- Lifts a quarter of a 77 g quadcopter, turning clockwise seen from above. The owner must be able to replace it by hand.
- Datum: the arm's upper face, on the rotor's axis; mm.
- Shaft: knurled neck of 1.3 diameter, from 0.6 to 6.0 above the datum.
- Drive: 1.68 mN·m continuously, about 11,500 rpm in hover, 15,400 at most.
- Room: the body's flank is 36.7 from the axis. When folded, the propeller passes under an edge 8.9 above the datum.
- It will strike walls and furniture.
- The maker's presses don't reliably fill long edges under 0.6.
- Yearly need: 100,000.

Hover power falls as the rotor grows, so I use the room: 70 mm across leaves 1.7 mm to the flank. The ideal power for 0.189 N is then 0.86 W. At just under half efficiency that makes 1.8 W, or 1.5 mN·m at 11,500 rpm, inside what the drive gives.

The two blades are polypropylene, which bends in a collision where a stiffer plastic would snap. They are widest near the hub and narrow outward, and their pitch eases from about 26° at 6.5 mm radius to 18° at 32 mm. They are about 1 mm thick in the middle. Their leading edge is 0.6 mm high. The trailing edge slopes, and at that height it would be only about 0.5 mm thick, 0.1 mm less than the presses reliably fill. So it is 0.75 mm high, which makes it 0.6 mm thick; its filling is still to be tested.

The hub has a 1.28 mm bore, a light press on the knurl, so that the propeller can be pulled off by hand; that pull, about 40 N, is to be tested. Its dome ends 8.2 mm above the arm, 0.7 mm under the edge that it folds beneath.

The part in CadQuery (millimetres):

```python
"""Clockwise propeller. The rotor's axis is z, and the arm's upper face lies at z = 13.6."""

import math
import cadquery as cq

GAP = 0.1
SHAFT_NECK_D = 1.3
SHAFT_Z = (4.3, 19.6)
PROPELLER_PRESS = 0.02
BLADE = [(0, -3.3, 19.5, 3.3, 19.5, 1.1), (2.8, -3.3, 19.8, 3.4, 18.3, 1.1), (6.5, -3.3, 19.8, 6.4, 15.1, 1.1), (20, -2.4, 19.7, 5.7, 16.5, 1.0),
         (32, -1.6, 19.6, 4.9, 17.5, 0.95), (34.1, -1.4, 19.6, 4.3, 17.8, 0.95), (34.9, -1.1, 19.6, 2.6, 18.5, 0.95)]
BLADE_CAMBER, BLADE_EDGE, TRAILING_EDGE = 0.07, 0.6, 0.75  # the edges' upright height; square to the blade, the sloping trailing edge is 0.6 thick
HUB_D, HUB_Z, DOME_D, DOME_TOP_Z, DIMPLE_D, DIMPLE_DEPTH = 4.2, 14.2, 3.7, 21.8, 1.0, 0.2


def tan(degrees):
    return math.tan(math.radians(degrees))


def peg(x, y, d, z0, z1, draft=0.0):
    """A round of diameter d at z0, narrowing toward z1 by the draft."""
    base, way, height = cq.Vector(x, y, z0), cq.Vector(0, 0, z1 - z0), abs(z1 - z0)
    if draft:
        return cq.Solid.makeCone(d / 2, d / 2 - height * tan(draft), height, base, way)
    return cq.Solid.makeCylinder(d / 2, height, base, way)


def lead_in(x, y, d, z, way, size=0.3):
    """The chamfer at the mouth of a bore of diameter d, which runs from z up (1) or down (-1)."""
    return peg(x, y, d + 2 * size, z, z + way * (size + GAP), 45)


def camber_line(station, way, lift):
    """Five points across a blade of the clockwise propeller, from -1 on its underside to 1 on its back."""
    r, lead_y, lead_z, trail_y, trail_z, thick = station
    lead_edge = BLADE_EDGE if r else TRAILING_EDGE  # on the axis the two blades share one section, so its edges are alike
    points = []
    for s in (0, 0.25, 0.5, 0.75, 1):
        bow = 4 * s * (1 - s)
        edge = lead_edge + (TRAILING_EDGE - lead_edge) * s
        z = lead_z + (trail_z - lead_z) * s + bow * BLADE_CAMBER * (trail_y - lead_y) - BLADE_EDGE / 2
        points.append(cq.Vector(way * r, way * (lead_y + (trail_y - lead_y) * s), z + lift * (edge + (thick - edge) * bow) / 2))
    return points


def blade_section(station, way):
    back, under = camber_line(station, way, 1), camber_line(station, way, -1)
    return cq.Wire.assembleEdges([
        cq.Edge.makeSpline(back, parameters=range(5)),
        cq.Edge.makeLine(back[-1], under[-1]),
        cq.Edge.makeSpline(under[::-1], parameters=range(5)),
        cq.Edge.makeLine(under[0], back[0]),
    ])


def make_clockwise_propeller():
    plate = BLADE[0][2]
    blades = [cq.Solid.makeLoft([blade_section(station, way) for station in BLADE], True) for way in (1, -1)]
    r, crest = DOME_D / 2, DIMPLE_D / 2 + GAP
    hub = (
        cq.Workplane("XZ")
        .moveTo(crest, DOME_TOP_Z)
        .lineTo(0, DOME_TOP_Z)
        .lineTo(0, HUB_Z)
        .lineTo(HUB_D / 2 - 0.1, HUB_Z)
        .lineTo(HUB_D / 2, plate)
        .lineTo(r, plate)
        .lineTo(r, DOME_TOP_Z - r + crest)
        .tangentArcPoint((crest, DOME_TOP_Z), relative=False)
        .close()
        .revolve(360, (0, 0, 0), (0, 1, 0))
    )
    return (
        cq.Workplane(obj=blades[0])
        .union(cq.Workplane(obj=blades[1]))
        .union(hub)
        .cut(cq.Workplane(obj=peg(0, 0, DIMPLE_D, DOME_TOP_Z, DOME_TOP_Z - DIMPLE_DEPTH, 20)))
        .cut(cq.Workplane(obj=peg(0, 0, SHAFT_NECK_D - PROPELLER_PRESS, HUB_Z, SHAFT_Z[1])))
        .cut(cq.Workplane(obj=lead_in(0, 0, SHAFT_NECK_D - PROPELLER_PRESS, HUB_Z, 1)))
    )


result = make_clockwise_propeller()
```
